Design the ring that joins a glass window to the stainless steel flange of a vacuum viewport, tight to high vacuum without rubber or glue. Measure from its port-side end. There it meets the edge of a steel lip, 49 mm inside and 0.5 thick, to which it must be joined without filler. The 49 mm seat runs up to a ledge at 5 mm, flat from 50 to 55 across; above that is a 55 mm bore, whose wall it must not touch.

The window is a disc 52 mm across and 3.5 thick with 0.2 bevels, of sealing glass that grows 5 ppm/K; its outer face must lie below 11.5 mm. Air pushes it towards the port with 220 N. The steel grows 17 ppm/K, and the whole is baked every month, at up to 150 °C. At least 40 mm of clear view must remain. Yearly need: 400 pieces.

Glass decides the material: Kovar shrinks with it, so the disc can be fused in. Drawing tools wouldn't pay for 400 a year, so the sleeve is turned on the end of a stiff tube and parted off at the weld edge. All bores widen towards the free end, within reach of one boring bar.

The cup is 52.1 mm inside, with 0.1 mm of play that fusing closes. Its floor at 7.5 mm puts the glass face at 11, which is 0.5 mm under the limit. The disc rests there on a band 0.6 mm wide, at 220 / (π × 51 × 0.6) = 2.3 MPa. The cup's 0.5 mm wall makes it 53.1 mm outside, 0.95 mm clear of the bore.

Barrel, shoulder and neck are only 0.3 mm thick, so that they flex when the steel outgrows the glass. The barrel still carries just 220 / (π × 50.7 × 0.3) = 4.6 MPa. The shoulder lies on the ledge and spares the weld. The neck, 48.95 mm outside, leaves a view of 48.35 mm.

The model, in build123d:

```python
"""Sleeve, with its port-side end at z = 0.

FLANGE_T, LIP_Z and LEDGE_Z count from the flange's sealing face, 0.5 mm nearer the port.
"""

from build123d import *

FLANGE_T = 12
NECK_SEAT_D = 49
LIP_Z = 0.5  # the weld stays this far behind the flange's sealing face
LEDGE_Z = 5.5
WINDOW_D = 52
WINDOW_T = 3.5  # 6.3 MPa under one atmosphere, reckoned as freely supported
SET_BACK = 0.5  # sleeve and glass lie under the flange's face
CUP_WALL = 0.5
WALL = 0.3  # of barrel, shoulder and neck
BARREL_D = 51
GLASS_PLAY = 0.1  # fusing closes it
NECK_PLAY = 0.05  # close enough to weld without filler
GLASS_SEAT_D = WINDOW_D + GLASS_PLAY
CUP_D = GLASS_SEAT_D + 2 * CUP_WALL
CUP_L = WINDOW_T + CUP_WALL
NECK_D = NECK_SEAT_D - NECK_PLAY
NECK_L = LEDGE_Z - LIP_Z
VIEW_D = NECK_D - 2 * WALL
SLEEVE_L = FLANGE_T - SET_BACK - LIP_Z
BARREL_BORE = BARREL_D - 2 * WALL
BARREL_DEPTH = SLEEVE_L - NECK_L - WALL

with BuildPart() as sleeve:
    # Neck
    with BuildSketch():
        Circle(NECK_D / 2)
    extrude(amount=NECK_L)
    # Barrel
    with BuildSketch(Plane.XY.offset(NECK_L)):
        Circle(BARREL_D / 2)
    extrude(amount=SLEEVE_L - NECK_L)
    # Cup
    with BuildSketch(Plane.XY.offset(SLEEVE_L)):
        Circle(CUP_D / 2)
    extrude(amount=-CUP_L)
    # Bores of neck and barrel, and the glass seat
    with Locations((0, 0, SLEEVE_L)):
        CounterBoreHole(VIEW_D / 2, BARREL_BORE / 2, BARREL_DEPTH)
        Hole(GLASS_SEAT_D / 2, WINDOW_T)

result = sleeve.part
```
